The electrode holders of a spot welding gun are live, but the screws that hold them are not. This part lies between a holder and the steel plate under its screw heads, and keeps the weld voltage from crossing. The datum is the middle of the screw pattern.
- Holder: flat floor of a channel 56 mm wide.
- Steel pressure plate: 52 × 78 mm, centred, long side along the channel.
- Four M10 screws at ±14 mm across and ±23 mm along, each in an insulating sleeve 11.8 mm outside.
- A live busbar begins 51 mm along from the middle.
- The stack leaves 3 mm for this part.
- Clamping force: 22 kN a screw, held for years, with weld shocks.
- Cooling water and metal dust may reach it.
- Two per gun, 2,000 a year.

The pad has to stay thick under constant pressure, or the screws go slack. The plate presses on 52 × 78 mm less four holes, about 3,600 mm², so the pressure is 88,000 / 3,600 = 24 MPa. A soft plastic would creep at that; phenolic laminate holds it and insulates well.

It is a 3 mm sheet, routed to its outline and holes with no further work. It must not be laser-cut: that chars phenolic, and the char would conduct across the very edges that insulate. At 55 × 84 mm it stands out beyond the steel plate by 1.5 mm at the sides and 3 mm at the ends. Dust and water then have to bridge an edge before they join the plate to the holder. The channel allows no more at the sides, so that gap is the one to keep clean.

The four 12 mm holes fit closely round the sleeves. Sleeves and pad overlap there, and no screw sees the holder. The pad is symmetrical, so it can't be fitted the wrong way round.

The model, in CadQuery:

```python
"""Insulating pad.

It lies across X: the holder's face is at x = 24 and the steel plate's at x = 21. The channel runs along z, and the middle of the screw pattern is at y = 0, z = 205.
"""

import cadquery as cq

TAIL_OUT = 24
TAIL_SCREWS = [(u, v) for u in (-14, 14) for v in (182, 228)]
INSULATOR_T = 3
INSULATING_PAD = (55, 84)
PAD_FACE = TAIL_OUT - INSULATOR_T

result = (
    cq.Workplane("YZ", origin=(PAD_FACE, 0, 0))
    .center(0, 205)
    .rect(*INSULATING_PAD)
    .extrude(INSULATOR_T)
    .edges("|X")
    .fillet(3)
    .faces(">X")
    .workplane(origin=(0, 0, 0))
    .pushPoints(TAIL_SCREWS)
    .hole(12)
)
```
